A belt conveyor ends in a level discharge over a packing machine. This part closes the discharge's underside and catches dirt from the returning belt.

- Datum: x from the middle, y from the corner where the discharge begins, z from the side rails' underside.
- The rails' flanges reach inward to x = ±266. They hold M8 weld nuts at x = ±280, y = 170, 450 and 730.
- The belt returns overhead with its cleats hanging down, within x = ±205. At y = 820 their tips reach z = −2 with a straight belt, and 4 mm lower at rated load.
- A wheel on each side, at y = 103 and x = 216 to 254, reaches z = −5.
- Cover at least y = 80 to 800. The machine's rim lies at z = −177.
- It carries dirt only, in a dry hall at 5 to 40 °C.
- One person removes it with one spanner.
- 60 a year.

The cleats decide the shape. At rated load their tips hang 6 mm below the rails, so a flat sheet across the flanges would be struck. I fold a tray 20 deep from 1.2 mm DC01 sheet, laser cut and powder coated. Its floor lies 18.8 below the rails, which leaves 13 under the cleats and 14 under the wheels.

The walls stand 527.6 apart inside, so each wheel has about 10 mm beside it. Rims 30 wide lie under the flanges, with six 9 mm holes for M8 bolts into the weld nuts.

Both ends stay open. An end wall as high as the sides would stand in the cleats' way at y = 820. The tray runs from y = 75 to 820. At 0.62 × 0.745 m × 1.2 mm it weighs about 4.4 kg, which one person can hold up while starting the bolts.

The model, in FreeCAD:

```python
"""Head tray."""

import FreeCAD as App
import Part
from FreeCAD import Vector
import math

NEAR, FAR = -1, 1
SIDES = (NEAR, FAR)
TRAY_R = 2
FLANGE_BOLT_X = 280
TRAY_T, TRAY_HALF, TRAY_RIM = 1.2, 265, 295
HEAD_TRAY, HEAD_TRAY_H = (75, 820), 20  # the cleats of the sagging return run pass over its edge
HEAD_TRAY_BOLTS = [170, 450, 730]
CLEAR = {4: 4.5, 5: 5.5, 6: 6.6, 8: 9, 10: 11, 12: 13.5}


def folded(points, t, r, s):
    """Section at s of sheet folded square that lies left of the points; the inside radius is r."""
    line = [Vector(x, s, z) for x, z in points]
    lefts = [Vector(a.z - b.z, 0, b.x - a.x).normalize() for a, b in zip(line, line[1:])]
    back = [line[0] + lefts[0] * t]
    radii = [0]
    back_radii = [0]
    for p, a, b in zip(line[1:-1], lefts, lefts[1:]):
        back.append(p + (a + b) * t)
        left_turn = a.x * b.z - a.z * b.x > 0
        radii.append(r + t if left_turn else r)
        back_radii.append(r if left_turn else r + t)
    back.append(line[-1] + lefts[-1] * t)
    radii.append(0)
    back_radii.append(0)

    corners = line + back[::-1]
    radii += back_radii[::-1]
    starts, ends, arcs = [], [], []
    for k, (p, radius) in enumerate(zip(corners, radii)):
        u = (corners[k - 1] - p).normalize()
        v = (corners[(k + 1) % len(corners)] - p).normalize()
        start, end = p + u * radius, p + v * radius
        middle = p + (u + v) * (radius * (1 - math.sqrt(0.5)))
        starts.append(start)
        ends.append(end)
        arcs.append(Part.Arc(start, middle, end).toShape() if radius else None)

    edges = []
    for k, arc in enumerate(arcs):
        edges.append(Part.LineSegment(ends[k - 1], starts[k]).toShape())
        if arc:
            edges.append(arc)
    return Part.Face(Part.Wire(edges))


span = HEAD_TRAY
depth = HEAD_TRAY_H
bolts = HEAD_TRAY_BOLTS

outline = [(-TRAY_RIM, -TRAY_T), (-TRAY_HALF, -TRAY_T), (-TRAY_HALF, -depth), (TRAY_HALF, -depth), (TRAY_HALF, -TRAY_T), (TRAY_RIM, -TRAY_T)]
pan = folded(outline, TRAY_T, TRAY_R, span[0]).extrude(Vector(0, span[1] - span[0], 0))
holes = [
    Part.makeCylinder(CLEAR[8] / 2, TRAY_T + 2, Vector(side * FLANGE_BOLT_X, s, -TRAY_T - 1))
    for side in SIDES
    for s in bolts
]

result = pan.cut(holes)
Part.show(result)
```
